This lid closes the tub of a robotic lawn mower that is hosed down and stands in sun and rain; 30,000 are needed a year. From the rear axle's middle, the tub's flat rim follows (−122, ±52), (−74, ±100), (205, ±100) and (298, ±30) mm, with a 3.5 mm sponge cord in a 2.3 mm groove outside it, and screw bosses at (−123, ±67), (−50, ±111), (45, ±111), (120, ±111), (188, ±111) and (272, ±63), those at x 45 with 7 mm pegs. The lid carries a 60 mm dial at x −5 on a 12 mm stem with a gear below, a stop cap from x 58 to 112 that sinks 5 mm on 10.4 mm posts at (81, ±19) and may be pressed 45 mm off centre, and a display with four keys round x 158, all reached through a 340 x 128 mm opening in the covers above. At the tail, four fingers reach in over the lid's flange through a 170 x 26 mm grip slot in the covers.

The lid has to seal, shed water and guide two controls, so I mould it as one piece in ASA, which stands sunlight. Walls are 3.5 mm, or 2.6 mm under and round the dial and the stop cap, and the sides lean 3 degrees to leave the mould.

A 3 mm flange presses the cord from 3.5 to 2.3 mm. Only the pegs locate the lid, one in a round seat and one in a slot. The screw holes are 5.6 mm wide, so lid and tub may differ in size.

The dial sits in a dish and the stop cap in a well. Both drain through the sides of the deck, by holes that side pins form. The gland for the dial's O-ring stands 2.5 mm above the dish floor, out of standing water.

The posts run in guides 43 mm long. A press 45 mm off centre binds only above a friction of 43 / (2 × 45) = 0.48. The well leaves 3 mm for grit under the pressed cap.

CAD program (FreeCAD, mm):

```python
"""Lid. x runs forward and y to the left from the rear axle's middle; z runs up from the ground, 90 mm below the axle."""

import math
import FreeCAD as App
import Part
from FreeCAD import Vector

WALL = 3
LID_WALL = 3.5
DRAFT = 1
FINE_DRAFT, LEAST_DRAFT = 0.6, 0.52
FINGER_WIDTH, FINGER_END = 92, -98
SMALL = (2.9, 2.3, 3.3, 6.6)
TUB_PLAN = [(-122, 52, 16), (-74, 100, 24), (205, 100, 40), (298, 30, 18)]
RIM_Z = 130
RIM_WIDTH = 6.5
LID_SCREWS = [(-123, 67), (-50, 111), (45, 111), (120, 111), (188, 111), (272, 63)]
LID_PEG, LID_PEG_D, LID_HOLE = LID_SCREWS[2], 7, 5.6
ROOF_LINE = [(-140, 134), (-104, 164, 20), (-60, 168, 60), (160, 168, 80), (250, 148, 60), (282, 146.5, 8), (305, 122)]
DECK_PLAN = [(-91, 27, 16), (-48, 61, 30), (150, 59, 200), (207, 52, 50), (239, 34, 22)]
DECK_Z = 189
DECK_LINE = [(-110, DECK_Z), (196, DECK_Z, 20), (260, 160)]
BREATHER = (-50, 78)
DIAL_X = -5
DIAL_D = 60
DIAL_SEAT = 183
DIAL_ANGLE = -60
DIAL_TRAVEL = 120
SCALE_R = 45
STOP_PLAN = [(58, 23, 6), (88, 39.5, 18), (112, 39, 9)]
STOP_TOP = 204
STOP_SKIRT = 184
STOP_WALL = 2.4
STOP_TRAVEL = 5
STOP_CEILING = STOP_TOP - STOP_WALL
WELL_FLOOR = STOP_SKIRT - STOP_TRAVEL - 3  # room for grit under the pressed cap
STOP_POST = (81, 19)
STOP_POST_D = 10.4
STOP_PLAY = 0.3
STOP_SPRING_AT = (88, 0)
YOKE_TOP = 152.5
STOP_SEAL = (15, 11, 2)
STOP_SEAL_SEAT = 1.4
STOP_MAGNET_X = 64
DRAINS = [(88, 35), (DIAL_X, 22)]  # x, and the y at which each begins
PANEL_X, PANEL_LENGTH, PANEL_WIDTH, FILM = 158, 69, 82, 0.5
WINDOW_X, WINDOW_LENGTH, WINDOW_WIDTH, WINDOW_THICK = 169, 27, 56, 1.5
KEYS_X, KEYS_LENGTH, KEY_PITCH, KEY_COUNT = 140, 14, 15.5, 4
MODULE, DIAL_TEETH, IDLER_TEETH, DRUM_TEETH, GEAR_Z, GEAR_FACE = 2, 39, 20, 52, 134, 8
GEAR_TOP = GEAR_Z + GEAR_FACE
IDLER_X = DIAL_X + MODULE * (DIAL_TEETH + IDLER_TEETH) / 2
CUTTER_X = IDLER_X + MODULE * (IDLER_TEETH + DRUM_TEETH) / 2
HEIGHTS = 4
DETENT_R = 27
DETENT_BALL = 6
DETENT_BOSS = 10.4
DIAL_JOURNAL = 20
DIAL_SHOULDER = 162
JOURNAL_TOP = 178.6
DIAL_STEM = 12
GLAND_D = 16.9
GLAND_TOP = 185.5
GLAND_DEPTH = 3.6
BOARD_THICK = 1.6
DISPLAY_Z = 175.4
DISPLAY_HOLES = [(-33, 20), (-4.5, 15.5), (27, 41)]
HALL_HOLE = 16.5
STOP_BOARD_Z = 159.5

X_AXIS, Z_AXIS = Vector(1, 0, 0), Vector(0, 0, 1)
RIGHT = App.Placement(Vector(), App.Rotation(X_AXIS, 90))  # x forward, y up, z out of the right flank
LEFT = App.Placement(Vector(), App.Rotation(Z_AXIS, 180) * App.Rotation(X_AXIS, 90))


def both(places):
    """Each place on the left, and its twin on the right."""
    return [(x, side * y) for x, y in places for side in (1, -1)]


def whole(half):
    """A symmetric outline from its left half."""
    return [(x, -y, *r) for x, y, *r in half] + half[::-1]


def polar(r, angle, x=0):
    return x + r * math.cos(math.radians(angle)), r * math.sin(math.radians(angle))


def outline(corners, grow=0.0, z=0.0):
    """A wire through corners (x, y, radius) at height z, grown by an even margin."""
    if sum(a[0] * b[1] - b[0] * a[1] for a, b in zip(corners, corners[1:] + corners[:1])) < 0:
        corners = corners[::-1]
    points, rounds = [Vector(c[0], c[1], z) for c in corners], []
    for k, corner in enumerate(corners):
        into = (points[k] - points[k - 1]).normalize()
        out = (points[(k + 1) % len(points)] - points[k]).normalize()
        turn = math.atan2(into.cross(out).z, into.dot(out))
        point = points[k] + Vector(into.y + out.y, -into.x - out.x, 0) * (grow / (1 + into.dot(out)))
        radius = max(corner[2] + math.copysign(1, turn) * grow, 0.3) if len(corner) > 2 else 0
        back = radius * math.tan(abs(turn) / 2)
        middle = point + (out - into).normalize() * (radius / math.cos(turn / 2) - radius)
        rounds.append((point - into * back, middle, point + out * back))
    edges = []
    for k, (start, middle, end) in enumerate(rounds):
        if (start - rounds[k - 1][2]).Length > 1e-6:
            edges.append(Part.LineSegment(rounds[k - 1][2], start).toShape())
        if (end - start).Length > 1e-6:
            edges.append(Part.Arc(start, middle, end).toShape())
    return Part.Wire(edges)


def oblong(length, width, radius=0, x=0, y=0):
    """The corners of a rectangle."""
    corner = (radius,) if radius else ()
    return [(x + i * length / 2, y + j * width / 2, *corner) for i, j in ((-1, -1), (1, -1), (1, 1), (-1, 1))]


def section(points):
    """The half section (r, z, radius) of a round piece."""
    return Part.Face(outline(points)).transformed(RIGHT.toMatrix())


def turned(points):
    return section(points).revolve(Vector(), Z_AXIS, 360)


def drafted(corners, start, end, angle=DRAFT, grow=0.0):
    """The outline drawn from one height to another, narrowing by the draft."""
    root = outline(corners, grow, start)
    if not angle:
        return Part.Face(root).extrude(Vector(0, 0, end - start))
    tip = outline(corners, grow - abs(end - start) * math.tan(math.radians(angle)), end)
    return Part.makeLoft([root, tip], True, True)


def post(d, root, tip, at=(0, 0), angle=FINE_DRAFT):
    """A boss or core pin that is d across at its tip."""
    base, way, length = Vector(*at, root), Vector(0, 0, math.copysign(1, tip - root)), abs(tip - root)
    if not angle:
        return Part.makeCylinder(d / 2, length, base, way)
    return Part.makeCone(d / 2 + length * math.tan(math.radians(angle)), d / 2, length, base, way)


def bore(d, start, end, at=(0, 0)):
    return post(d, start, end, at, 0)


def rib(a, b, thick, root, tip):
    """A rib between two places, thick at its root."""
    way = Vector(*b) - Vector(*a)
    place = App.Placement(Vector((a[0] + b[0]) / 2, (a[1] + b[1]) / 2, 0), App.Rotation(Z_AXIS, math.degrees(math.atan2(way.y, way.x))))
    return drafted(oblong(way.Length, thick), root, tip, FINE_DRAFT).transformed(place.toMatrix())


def across(profile, half_width, grow=0.0):
    """A side view (x, z, radius) drawn across the product."""
    side = Part.Face(outline(profile, grow, half_width)).transformed(RIGHT.toMatrix())
    return side.extrude(Vector(0, 2 * half_width, 0))


def lid_body(depth, base):
    """The roof and the deck that rises from it, depth behind their skin."""
    roof = drafted(whole(TUB_PLAN), base, 172, 3, (RIM_Z - base) * math.tan(math.radians(3)) - depth)
    roof = roof.common(across([(-140, 100), *ROOF_LINE, (305, 100)], 120, -depth))
    # Room for four fingers behind the grip slot
    roof = roof.cut(drafted(oblong(80, FINGER_WIDTH, 14, FINGER_END - 40), 170, RIM_Z + WALL - depth, 2, depth))
    deck = drafted(whole(DECK_PLAN), 140, 192, 3, 2.5 - depth)
    deck = deck.common(across([(-110, 120), *DECK_LINE, (260, 120)], 90, -depth)).Solids[0]
    # The flanks all reach down to 140, the crown does not
    crown = [face for face in deck.Faces if face.BoundBox.ZMin > 150]
    edges = [edge for edge in deck.Edges if sum(any(edge.isSame(e) for e in face.Edges) for face in crown) == 1]
    return roof.Solids[0].fuse(deck.makeFillet(5 - depth, edges)).removeSplitter().Solids[0]


def lid_hollows(grow=0.0):
    """The dish of the dial and the well of the stop cap."""
    r = DIAL_D / 2 + 0.6 + grow
    dish = turned([(0, DIAL_SEAT - grow), (r, DIAL_SEAT - grow), (r + 0.2, DIAL_SEAT + 3 - grow), (r + 7, DECK_Z - grow), (r + 9, DECK_Z + 1 - grow), (0, DECK_Z + 1 - grow)])
    return [dish.translated(Vector(DIAL_X, 0, 0)), drafted(whole(STOP_PLAN), DECK_Z + 1 - grow, WELL_FLOOR - grow, DRAFT, 1 + grow)]


def panel_recesses():
    return [drafted(oblong(PANEL_LENGTH, PANEL_WIDTH, 11, PANEL_X), DECK_Z - FILM, DECK_Z + 1, 0, 0.3),
            drafted(oblong(WINDOW_LENGTH, WINDOW_WIDTH, 5, WINDOW_X), DECK_Z - WINDOW_THICK, DECK_Z + 1, 0, 0.3)]


def keys_outline():
    return oblong(KEYS_LENGTH, KEY_COUNT * KEY_PITCH, 4, KEYS_X)


def ear(at, d, start, end):
    """A tab from the rim of the lid out to a screw."""
    x, y = at
    inward = Vector(0, -y, 0) if abs(y) > 105 else Vector(-0.6, -math.copysign(0.8, y), 0) if x > 0 else Vector(1, -math.copysign(1, y), 0)
    reach = 8
    tab = [(-d / 2, -d / 2, d / 2 - 0.6), (reach, -d / 2 - 2), (reach, d / 2 + 2), (-d / 2, d / 2, d / 2 - 0.6)]
    place = App.Placement(Vector(x, y, 0), App.Rotation(Z_AXIS, math.degrees(math.atan2(inward.y, inward.x))))
    return drafted(tab, start, end).transformed(place.toMatrix())


def display_screws():
    return [(PANEL_X + x, y) for x, y in both(DISPLAY_HOLES)]


def drains(mouth=72):
    """Rain leaves the well of the stop cap and the dish of the dial through both sides of the deck, under the covers"""
    return [drafted(oblong(4, 8.8, 1.6, way * x, WELL_FLOOR + 3.8), mouth, start, FINE_DRAFT).transformed(side.toMatrix())
            for x, start in DRAINS for side, way in ((RIGHT, 1), (LEFT, -1))]


def lid_peg_seats():
    """The lid is located by two pegs only, one in a round seat and one in an open slot, so that lid and tub may differ in size"""
    (x, y), d = LID_PEG, LID_PEG_D + 0.3
    return [post(d, RIM_Z, RIM_Z + 1.5, LID_PEG, 5), drafted(oblong(d + 0.26, 16, 3.6, x, -y - 3.2), RIM_Z, RIM_Z + 1.5, 5)]


def stop_posts(grow, bottom, top):
    """The drafted posts of the stop cap's yoke, or their guides."""
    d = STOP_POST_D + grow + 2 * (STOP_CEILING - top) * math.tan(math.radians(LEAST_DRAFT))
    return [post(d, bottom, top, at, LEAST_DRAFT) for at in both([STOP_POST])]


def spring_spigot(seat, way):
    """A short ring that centres one end of the stop spring."""
    r = STOP_SPRING[1] / 2 - STOP_SPRING[0] - 0.3
    return turned([(r - 1.6, seat - way), (r, seat - way), (r - 0.3, seat + 3 * way), (r - 1.4, seat + 3 * way)])


def scale_marks(depth):
    """The ticks of the four heights, on an arc ahead of the dial"""
    step = DIAL_TRAVEL / (HEIGHTS - 1)
    z = DECK_Z - depth
    marks = []
    for k in range(HEIGHTS):
        tick = Part.makeBox(6, 1.2, depth, Vector(SCALE_R + 1 - 3, -0.6, z))
        marks.append(tick.rotated(Vector(), Z_AXIS, DIAL_ANGLE + k * step).translated(Vector(DIAL_X, 0, 0)))
    half = 0.8 / 2
    first, last = DIAL_ANGLE, DIAL_ANGLE + DIAL_TRAVEL
    outer = [Vector(*polar(SCALE_R + half, first + k * DIAL_TRAVEL / 2, DIAL_X), z) for k in range(3)]
    inner = [Vector(*polar(SCALE_R - half, first + k * DIAL_TRAVEL / 2, DIAL_X), z) for k in range(3)]
    first_tip = Vector(*polar(SCALE_R, first, DIAL_X), z) + Vector(*polar(half, first - 90), 0)
    last_tip = Vector(*polar(SCALE_R, last, DIAL_X), z) + Vector(*polar(half, last + 90), 0)
    arcs = [Part.Arc(*outer), Part.Arc(outer[2], last_tip, inner[2]), Part.Arc(*inner[::-1]), Part.Arc(inner[0], first_tip, outer[0])]
    slot = Part.Face(Part.Wire([arc.toShape() for arc in arcs])).extrude(Vector(0, 0, depth))
    return slot.fuse(marks).removeSplitter()


DETENT_AT = (DIAL_X - DETENT_R, 0)


def make_lid():
    under_deck = DECK_Z - LID_WALL + 1
    lid = lid_body(0, RIM_Z)
    lid = lid.fuse([drafted(whole(TUB_PLAN), RIM_Z, RIM_Z + WALL, DRAFT, RIM_WIDTH),
                    *(ear(at, 10, RIM_Z, RIM_Z + WALL + 1) for at in both(LID_SCREWS))]).removeSplitter()
    lid = lid.cut(lid_body(LID_WALL, RIM_Z - 2))
    dish, well = lid_hollows(WALL - 0.4)
    lid = lid.fuse([dish, well, *(rib((x, side * (start - 2.6)), (x, side * 58.5), 9.4, under_deck, WELL_FLOOR - 3.1) for x, start in DRAINS for side in (-1, 1))]).removeSplitter()
    lid = lid.cut([*lid_hollows(), *panel_recesses(), *drains()])
    lid = lid.cut(scale_marks(0.4))
    # Journal and raised gland of the dial, detent with its web, guides and spring spigot of the stop cap, board bosses, and pegs over the toothed drum that lifts the cutter
    guide_top, stop_board = STOP_CEILING - STOP_TRAVEL, STOP_BOARD_Z + BOARD_THICK
    lid = lid.fuse([
        post(DIAL_JOURNAL + 6, DIAL_SEAT - 1, DIAL_SHOULDER + 0.3, (DIAL_X, 0)), post(GLAND_D + 5, DIAL_SEAT - 1, GLAND_TOP, (DIAL_X, 0), 3),
        post(DETENT_BOSS, DIAL_SEAT - 1, GEAR_TOP + 0.6, DETENT_AT), rib((DETENT_AT[0], -15), (DETENT_AT[0], 15), 2.8, DIAL_SEAT - 1, GEAR_TOP + 7),
        *(post(STOP_SEAL[0] + 2.8, WELL_FLOOR - 1, YOKE_TOP, at, LEAST_DRAFT) for at in both([STOP_POST])), *stop_posts(STOP_PLAY + 3.6, WELL_FLOOR - 1, guide_top),
        spring_spigot(WELL_FLOOR, 1).translated(Vector(*STOP_SPRING_AT, 0)),
        *(post(SMALL[3], under_deck, DISPLAY_Z + BOARD_THICK, at) for at in display_screws()),
        *(post(SMALL[3], WELL_FLOOR - 1, stop_board, at) for at in both([(STOP_MAGNET_X, HALL_HOLE)])),
        *(post(3.6, under_deck, GEAR_TOP + 0.5, at) for at in both([polar(48.3, 97, CUTTER_X)]))]).removeSplitter()
    gland = turned([(0, GLAND_TOP - GLAND_DEPTH), (GLAND_D / 2, GLAND_TOP - GLAND_DEPTH), (GLAND_D / 2, GLAND_TOP - 0.8), (GLAND_D / 2 + 0.3, GLAND_TOP), (0, GLAND_TOP)])
    lid = lid.cut([
        post(DIAL_JOURNAL + 0.2, DIAL_SHOULDER, JOURNAL_TOP + 0.3, (DIAL_X, 0), LEAST_DRAFT), bore(DIAL_STEM + 0.9, JOURNAL_TOP, GLAND_TOP, (DIAL_X, 0)),
        gland.translated(Vector(DIAL_X, 0, 0)),
        post(DETENT_BALL + 0.3, GEAR_TOP, DIAL_SEAT - 2.6, DETENT_AT, 0.5), *stop_posts(STOP_PLAY, YOKE_TOP, guide_top + 1),
        *(bore(STOP_SEAL[0] + 0.4, YOKE_TOP, YOKE_TOP + STOP_SEAL_SEAT, at) for at in both([STOP_POST])),
        *(bore(SMALL[1], DISPLAY_Z, DISPLAY_Z + 10.4, at) for at in display_screws()),
        *(bore(SMALL[1], stop_board, stop_board + 9.5, at) for at in both([(STOP_MAGNET_X, HALL_HOLE)])),
        *(bore(LID_HOLE, RIM_Z, RIM_Z + 6, at) for at in both(LID_SCREWS)), *lid_peg_seats(),
        bore(5, 160, 172, BREATHER), drafted(keys_outline(), DECK_Z - 4, DECK_Z, 0, 0.25),
        drafted(oblong(WINDOW_LENGTH, WINDOW_WIDTH, 5, WINDOW_X), DECK_Z - 4, DECK_Z, 0, -2.5)])
    return lid.removeSplitter()


STOP_SPRING = (1, 15.5, 6, 42, STOP_CEILING - WELL_FLOOR)

result = make_lid()
Part.show(result)
```
